The fork frame of a pallet truck rises 120 mm behind the chassis. Its outer cheek, one each side, carries two guide rollers and one end of the lever shaft that lifts the fork tips.

With the forks down, y backward from the chassis's rear wall, z from the floor:
- Outer face 275 mm from the truck's centre. Rollers there on M16 studs with 16 mm shanks, at (30, 160) and (30, 395), about 5 kN each fore or aft.
- Lever shaft at (18, 90) in a bush of 34 mm outside; 14 kN, mostly forward. It must line up with three other bushes.
- Heel plate behind, front face at y 52.06, from z 10 up.
- The rear wall is open below z 256; there you may reach to y -30.
- A switch in the wall, nose at y 1.15, centre z 543, range 4 mm, must see the cheek's top edge arrive at about 113 mm of lift.

600 a year, dusty floor.

The cheek is a deep, narrow bracket on the heel plate, so I use 15.88 mm S355, laser-cut and welded along its whole rear edge from z 10.

The switch fixes two edges. Its centre at z 543, less 113 mm of lift, puts the top at z 430. The front edge stands at y 3, 1.85 mm from the nose and clear of the wall.

The shaft lies too near that edge for its bush, so a boss of 28.5 mm radius bulges forward and leaves 11.5 mm of steel round the seat. It reaches y -10.5. At full lift its top is at z 238.5, still inside the wall's opening. The shaft's pull stretches the front edge just there, so the boss runs out into it with 40 mm blends instead of a notch.

The roller holes are reamed to 16 mm. The bush seat is bored after welding, in line with the others; two 6.6 mm holes clamp the cheek for boring.

The model, in FreeCAD:

```python
"""Outer cheek, drawn flat: x runs backward from the chassis's rear wall, y up from the floor, and z through the plate's thickness."""

import FreeCAD as App
import Part
from FreeCAD import Vector
import math

T8 = 7.94
T16 = 15.88
CLEAR = {3: 3.4, 4: 4.5, 5: 5.5, 6: 6.6, 8: 9, 10: 11, 12: 13.5}
LENGTH = 1712
NOSE_Y = -432
FORK_L = 1220
FORK_H = 75
FORK_TOP = 85
TIP_Y = NOSE_Y + LENGTH
HEEL_Y = TIP_Y - FORK_L
FORK_LOW = FORK_TOP - FORK_H
HEEL_FACE = HEEL_Y - T8
LEVER_AT = (18, 90)
LEVER_BUSH_D = 34
CHEEK_TOP = 430
ROLLER_Y = 30
ROLLER_ZS = (160, 395)


def boss(d, zs, *points):
    return [Part.makeCylinder(d / 2, abs(zs[1] - zs[0]), Vector(x, y, min(zs))) for x, y in points]


CHEEK_HOLES = [(ROLLER_Y, 200), (ROLLER_Y, 350)]  # hold it down for boring
CHEEK_BOSS_R, CHEEK_BLEND_R = 28.5, 40  # the boss runs out smoothly into the edge that the load stretches

points = [(26, FORK_LOW), (HEEL_FACE, FORK_LOW), (HEEL_FACE, CHEEK_TOP), (3, CHEEK_TOP), (3, LEVER_AT[1] - 20)]
outline = Part.makePolygon([Vector(x, y, 0) for x, y in [*points, points[0]]])
cheek = Part.Face(outline).extrude(Vector(0, 0, T16))
cheek = cheek.fuse(boss(2 * CHEEK_BOSS_R, (0, T16), LEVER_AT)[0]).removeSplitter()

# the upright edges where the boss meets the plate's outline
corners = [
    e for e in cheek.Edges
    if e.BoundBox.ZLength > T16 - 0.01
    and abs(math.hypot(e.CenterOfMass.x - LEVER_AT[0], e.CenterOfMass.y - LEVER_AT[1]) - CHEEK_BOSS_R) < 0.01
]
cheek = cheek.makeFillet(CHEEK_BLEND_R, corners)

holes = boss(LEVER_BUSH_D, (0, T16), LEVER_AT)
holes += boss(CLEAR[6], (0, T16), *CHEEK_HOLES)
holes += boss(16, (0, T16), *[(ROLLER_Y, z) for z in ROLLER_ZS])
cheek = cheek.cut(holes)

result = cheek
Part.show(result)
```
